Three hoses, two for water and one for air, rise through the turning axis of a robot and would be twisted with every swing. Each therefore ends in a bought swivel with an M20x1.5 stem and 27 mm hexagons on body and nut, and this part holds the three upright on the turning frame. The frame's wall has two M8 threads, 34 mm apart and level. With the point midway between them as datum, the swivels' seat belongs 36 mm above. A spring cylinder swings past 72 mm from the wall, so swivels and bracket must stay well inside that. The lower hoses are up to 18 mm thick, and a fitter must reach the screws with the hoses on. The place is damp; 1,500 are needed a year.

The swivels need a level shelf on an upright wall, close to it but with room for their hexagons. I bend one angle from 3 mm S235, laser cut and zinc plated.

The shelf reaches 54 mm from the wall, which leaves 18 mm to the spring cylinder. Three 20.5 mm holes lie in a row, 34 mm from the wall and 34 mm apart. A 27 mm hexagon measures 31 mm over its corners, so neighbours clear each other by nearly 3 mm. That is too tight for a spanner between them, on the bench too. The swivels are therefore fitted there before the hoses, with deep sockets of at most 36 mm outside diameter over body and nut, and the bracket goes in complete.

The bracket is 104 mm wide, and its upright leg is 50 mm high. The two 9 mm holes for the wall lie midway between the swivels. There the lower hoses leave a gap of 16 mm, but they reach 43 mm from the wall. The short leg of a plain 6 mm key ends among them and cannot turn, and the long leg would meet the spring cylinder. A 6 mm bit, 50 mm long, reaches the screws through the gap, and a flat ratchet turns it in the 29 mm between hoses and cylinder.

The model, in CadQuery:

```python
"""Swivel bracket. x runs along the wall, y out of it and z up; the point on the wall midway between its two threads is (82, -28, 624)."""

import cadquery as cq

CLEARANCE = {8: 9}
SHEET = 3
WALL_IN = -28
SWIVEL_LEVEL = 660
SWIVEL_SPOTS = [(u, 6) for u in (48, 82, 116)]
SCREW_SPOTS = [(u, 624) for u in (65, 99)]

start, end = 30, 134
foot, lip = 610, 26
bend = SHEET  # inside radius
bend_y = WALL_IN + SHEET + bend
bend_z = SWIVEL_LEVEL - SHEET - bend

# Bent sheet
piece = (
    cq.Workplane("YZ", origin=(start, 0, 0))
    .moveTo(WALL_IN, foot)
    .lineTo(WALL_IN, bend_z)
    .tangentArcPoint((bend_y, SWIVEL_LEVEL), relative=False)
    .lineTo(lip, SWIVEL_LEVEL)
    .lineTo(lip, SWIVEL_LEVEL - SHEET)
    .lineTo(bend_y, SWIVEL_LEVEL - SHEET)
    .tangentArcPoint((WALL_IN + SHEET, bend_z), relative=False)
    .lineTo(WALL_IN + SHEET, foot)
    .close()
    .extrude(end - start)
)

# Screw holes to the wall
piece = (
    piece.copyWorkplane(cq.Workplane("XZ", origin=(0, WALL_IN + SHEET, 0)))
    .pushPoints(SCREW_SPOTS)
    .circle(CLEARANCE[8] / 2)
    .cutBlind(SHEET + 1)
)

# Swivel holes
piece = (
    piece.copyWorkplane(cq.Workplane("XY", origin=(0, 0, SWIVEL_LEVEL)))
    .pushPoints(SWIVEL_SPOTS)
    .circle(20.5 / 2)
    .cutBlind(-(SHEET + 1))
)

result = piece
```
